- Seat a swivel castor, and the top of a spring, on the rocking arm of a pallet robot's drive.
- Datum: the castor's swivel axis; x forward, y outboard.
- Castor: 92 mm square flange from below, 5 mm thick, four M8 x 14 screws at 72 x 72 mm. Its wheel trails 22 mm and may point any way.
- Rocking arm: an upright 12 mm steel web centred at y = -6. From x = -72 to 20 it stands on this part; behind that it passes down through this part's level.
- Spring: 30 mm outside, pushing up at x = -110, y = 25, located by a spigot with a 10 mm press-fit shank.
- Load: 3.4 kN on the castor, 1 kN from the spring.
- Fitting: the whole arm goes in from below, through a 142 mm round hole about the castor's axis and a slot behind it from y = -26 to 46.
- 400 a year.

This plate spreads the castor's load into a narrow web, so bending beside the web is the first check. With the wheel turned sideways, the outer pair of screws takes 1,700 + 3,400 x 22/72 = 2,740 N, 36 mm from the web's face. The web backs 69 mm of the seat's length, and on that 69 x 10 mm section the stress is about 86 MPa. I choose 10 mm S355, which also gives the M8 screws 9 mm of thread.

The seat is a 98 mm square with 12 mm corner radii, and it passes the 142 mm hole. A 64 mm wide tongue runs back to x = -130 to reach the spring, with 4 mm each side in the floor's slot. A reamed 10 mm hole takes the spigot.

A 12.2 mm slot runs in from the tongue's rear edge to x = -72. The web slides into it, which locates the plate for welding and gives long seams on both sides. Everything is flat, so laser cutting makes the whole shape.

The part in build123d (millimetres):

```python
"""Castor plate. The castor's swivel axis, the brief's datum, is at x = 450, y = 420 here."""

from build123d import *

PLAY = 0.2
FRONT_CASTOR_X = 450
CASTOR_Y = 420
CASTOR_HOLES = GEARBOX_HOLES = [(x, y) for x in (-36, 36) for y in (-36, 36)]
ROCKER_Y = 408
ROCKER_T = 12
BUFFER_X = 340
SPRING_Y = 445
BUFFER_Y = ROCKER_Y + ROCKER_T / 2
CASTOR_PLATE_T = 10
CUT = Mode.SUBTRACT


def around(centre, points):
    return [(centre[0] + x, centre[1] + y) for x, y in points]


def about(middle, length):
    return middle - length / 2, middle + length / 2


def panel(xs, ys, mode=Mode.ADD, r=0):
    """A rectangle of the sketch, from edge to edge."""
    size = abs(xs[1] - xs[0]), abs(ys[1] - ys[0])
    with Locations((sum(xs) / 2, sum(ys) / 2)):
        RectangleRounded(*size, r, mode=mode) if r else Rectangle(*size, mode=mode)


def holes(d, points, mode=CUT):
    with Locations(*points):
        Circle(d / 2, mode=mode)


with BuildPart() as plate:
    with BuildSketch():
        panel(about(FRONT_CASTOR_X, 98), about(CASTOR_Y, 98), r=12)
        panel((BUFFER_X - 20, FRONT_CASTOR_X), (398, 462), r=4)
        panel((0, 378), about(BUFFER_Y, ROCKER_T + PLAY), CUT)
        holes(8, around((FRONT_CASTOR_X, CASTOR_Y), CASTOR_HOLES))
        holes(10, [(BUFFER_X, SPRING_Y)])
    extrude(amount=CASTOR_PLATE_T)

result = plate.part
```
